We need a carrier for the steering servo, receiver and battery in the sealed well of a model boat. Measure from the plate's centre, x to port, y aft, in mm.

The well is 64.2 × 102.2 at this level. A post 7.4 wide stands at the middle of each end and reaches in to y ±45.3. The plate rests on ledges along both sides and is held by 2.2 mm screws at (±28, 0).

- Servo: body 12.2 × 22.8 centred at (−8, 26.7), hanging through the plate; M2 screws 27.8 apart along y. Stall torque 0.15 N m.
- Its three 1.1 mm wires come up at (28.5, 47.5).
- Receiver: 12 × 32 at (17, −31), held by a 2.5 mm cable tie.
- Battery: 22 × 57, 70 g, at (−16.5, −19.5), on hook-and-loop.

Damp air, 0 to 45 °C. Quantity: 3,000 a year.

Everything here lies on one flat face, so the plate is routed from 1.5 mm phenolic laminate and needs no mould.

At 63 × 101 mm it drops into the well with 0.6 mm to spare on each side. A bay at each end clears the posts, and the aft port corner is cut off by 9 mm to let the servo's wires up.

The servo window is 13 × 23.8 mm, a little longer than the body so that the case can be tipped in lead first. At stall the torque alone puts 0.15 / 0.0278 = 5.4 N sideways on each of its two screws. Only 0.85 mm of laminate is left between the window and each screw hole, so the servo's ears and the nuts must clamp over that strip.

Two slots, 2.5 × 12 mm and 14 mm apart, pass the tie round the receiver. The area under the battery's pad is left plain.

The model, in CadQuery:

```python
"""Equipment plate."""

import cadquery as cq

TAP_CLEAR = 2.6
WELL_Y = -204
POST_D = 7
POST_Y = 49
PLATE_SCREW_X = 28
PLATE_T = 1.5
PLATE_W = 63
PLATE_L = 101
LEAD_CORNER = 9
SLOT_W, SLOT_L, SLOT_PITCH = 2.5, 12, 14
SERVO_X = -8
SERVO_Y = -172
SERVO_L = 22.8
SERVO_W = 12.2
SERVO_PITCH = 27.8
SERVO_AXIS = 6.1
SERVO_MID, SERVO_HOLE = SERVO_AXIS - SERVO_L / 2, 2.3
RECEIVER_AT = (17, -235)
SIDES = (-1, 1)


def rounded_plate(corners, thick):
    """A plate through corners (x, y, radius)."""
    body = cq.Workplane("XY").polyline([c[:2] for c in corners]).close().extrude(thick)
    for x, y, radius in corners:
        body = body.edges(cq.selectors.NearestToPointSelector((x, y, thick / 2))).fillet(radius)
    return body


PLATE_SCREWS = [(side * PLATE_SCREW_X, WELL_Y) for side in SIDES]


def plate_outline():
    """The equipment plate's edge, counter-clockwise: a bay at each post, and a cut corner for the servo's lead."""
    x, y, bay, deep = PLATE_W / 2, PLATE_L / 2, POST_D / 2 + 1, POST_Y - POST_D / 2 - 1
    return [(x, -y, 2), (x, y - LEAD_CORNER, 2), (x - LEAD_CORNER, y, 2), (bay, y, 1), (bay, deep, 3), (-bay, deep, 3), (-bay, y, 1),
            (-x, y, 2), (-x, -y, 2), (-bay, -y, 1), (-bay, -deep, 3), (bay, -deep, 3), (bay, -y, 1)]


SERVO_SCREWS = [(SERVO_X, SERVO_Y + SERVO_MID + end * SERVO_PITCH / 2) for end in SIDES]
SERVO_WINDOW = (SERVO_X, SERVO_Y + SERVO_MID - WELL_Y, SERVO_W + 0.8, SERVO_L + 1, 1)  # long enough to tip the case in, lead first
TIE_SLOTS = [(RECEIVER_AT[0] + side * SLOT_PITCH / 2, RECEIVER_AT[1] - WELL_Y, SLOT_W, SLOT_L, 1) for side in SIDES]

plate = rounded_plate(plate_outline(), PLATE_T)
for x, y, wide, long, radius in [SERVO_WINDOW, *TIE_SLOTS]:
    plate = plate.cut(cq.Workplane("XY").center(x, y).rect(wide, long).extrude(PLATE_T).edges("|Z").fillet(radius))

plate = (
    plate.faces(">Z").workplane(origin=(0, 0, PLATE_T))
    .pushPoints([(x, y - WELL_Y) for x, y in PLATE_SCREWS])
    .hole(TAP_CLEAR)
    .faces(">Z").workplane(origin=(0, 0, PLATE_T))
    .pushPoints([(x, y - WELL_Y) for x, y in SERVO_SCREWS])
    .hole(SERVO_HOLE)
)

result = plate
```
